In a spot welding head, a coil spring presses each electrode on the work. Design the part that the operator turns by hand to set that spring. The datum is the rear face of the laminate block that houses it; depths run forward into the block.

- The block has an M16 x 1.5 thread, 26 mm deep, with a 14.5 mm bore beyond it.
- The spring is 11 mm outside, 36.5 mm long when free, and gives 2.4 N/mm. Its far end rests 51 mm deep and comes back 5.5 mm during a weld, 8 mm at most.
- Force during a weld: 20 to 30 N, so the spring's near end must be set between 17.3 and 21.5 mm deep. The load peaks at 36 N.
- An M16 x 1.5 lock nut, 2.8 mm thick and 19 mm across flats, tightens on the rear face.
- A second, identical axis lies 32 mm away. An air cylinder and its mount come within 17 mm of the axis.
- Dry indoor use; 400 a year.

One turned piece does the job: a thread whose flat end pushes the spring, and a knob behind it. One turn moves the end 1.5 mm and changes the force by 3.6 N, fine enough to set by hand.

At the deepest setting the thread must fill 21.5 mm of block and 2.8 mm of nut, 24.3 mm in all. The thread ends 26.85 mm from the tip, followed by a 3.15 mm relief, 13.6 mm in diameter, where the threading tool runs out. The knob starts 30 mm from the tip, which still leaves 5.7 mm behind the nut for a thin spanner.

The knob is 20 mm in diameter and 23 mm long. That leaves 12 mm to the next knob and 7 mm to the cylinder's mount. A 1.2 mm chamfer starts the thread without chipping the laminate, and the knob's edges are broken by 1 mm.

Stainless 303 cuts cleanly on the lathe and needs no coating that would wear off in the thread.

The model, in FreeCAD:

```python
"""Force adjuster, from its tip at z = 0 back to the knob; the block's rear face lies at z = 17.3 to 21.5, as the force is set."""

import FreeCAD as App
import Part
from FreeCAD import Vector

ADJUSTER_D = 16
ADJUSTER_THREAD = 30
KNOB_D = 20
KNOB_LONG = 23
ADJUSTER_RELIEF = (13.6, 3.15)
ADJUSTER_LEAD, KNOB_EDGE = 1.2, 1


def turned(outline):
    points = [(0, outline[0][1]), *outline, (0, outline[-1][1])]
    half = Part.makePolygon([Vector(x, 0, z) for x, z in points + points[:1]])
    return Part.Face(half).revolve(Vector(0, 0, 0), Vector(0, 0, 1), 360)


r, neck, end = ADJUSTER_D / 2, ADJUSTER_THREAD - ADJUSTER_RELIEF[1], ADJUSTER_THREAD + KNOB_LONG
adjuster = turned([(r - ADJUSTER_LEAD, 0), (r, ADJUSTER_LEAD), (r, neck), (ADJUSTER_RELIEF[0] / 2, neck), (ADJUSTER_RELIEF[0] / 2, ADJUSTER_THREAD),
                   (KNOB_D / 2 - KNOB_EDGE, ADJUSTER_THREAD), (KNOB_D / 2, ADJUSTER_THREAD + KNOB_EDGE), (KNOB_D / 2, end - KNOB_EDGE), (KNOB_D / 2 - KNOB_EDGE, end)])

result = adjuster
Part.show(result)
```
